Four lifting points are needed on each rail cart, 240 a year. The cart weighs 3,100 kg empty and is never lifted loaded. Assume that only two of the four slings pull, so each point lifts 15 kN. The slings lean 45° outward to pass the deck's edge, which makes 21 kN along the sling. Each point is fixed to the upright outer face of a beam, a 12 mm web. From that face, a skirt hangs 212 mm out, with its lower edge 195 mm above the eye's height; the deck is 355 mm above the eye. The shackle's pin is 35 mm. Expect dust, paint and rough handling.

With the pull in one upright plane, a flat plate standing square to the web is enough: S235, 20 mm thick, laser cut and welded on.

The eye is 40 mm, which lets a 35 mm pin enter easily, and its centre is 45 mm from the beam. Round it the nose has a radius of 48 mm, leaving 28 mm of plate. Across the eye, 21,000 / (2 x 28 x 20) = 19 MPa.

The flanks run straight from the nose to a root 210 mm high. There the lifting part bends with 15 kN x 45 mm over 147 cm³, which is 5 MPa, and the outward part adds 15,000 / 4,200 = 4 MPa. The root is this long for the web's sake: it spreads the pull over more of a thin plate. The lug ends 93 mm out, well inside the skirt.

CAD program (OpenSCAD, mm):

```openscad
// Lifting lug, drawn lying flat: x runs outward from the beam's face, y upward.

$fn = 96;

LUG_T = 20;
LUG_ROOT = 210;
LUG_OUT = 45;
LUG_R = 48;
LUG_EYE = 40;

touch = atan2(LUG_ROOT / 2, -LUG_OUT) - acos(LUG_R / norm([LUG_OUT, LUG_ROOT / 2]));  // where a flank meets the nose

// Points along an arc about c, from angle a0 to a1
function arc(c, r, a0, a1, n = 48) =
    [for (i = [0:n]) let (a = a0 + (a1 - a0) * i / n) c + r * [cos(a), sin(a)]];

module lug() {
    linear_extrude(LUG_T)
        difference() {
            polygon(concat(
                [[0, LUG_ROOT / 2], [0, -LUG_ROOT / 2]],
                arc([LUG_OUT, 0], LUG_R, -touch, touch)
            ));
            translate([LUG_OUT, 0])
                circle(d = LUG_EYE);
        }
}

lug();
```
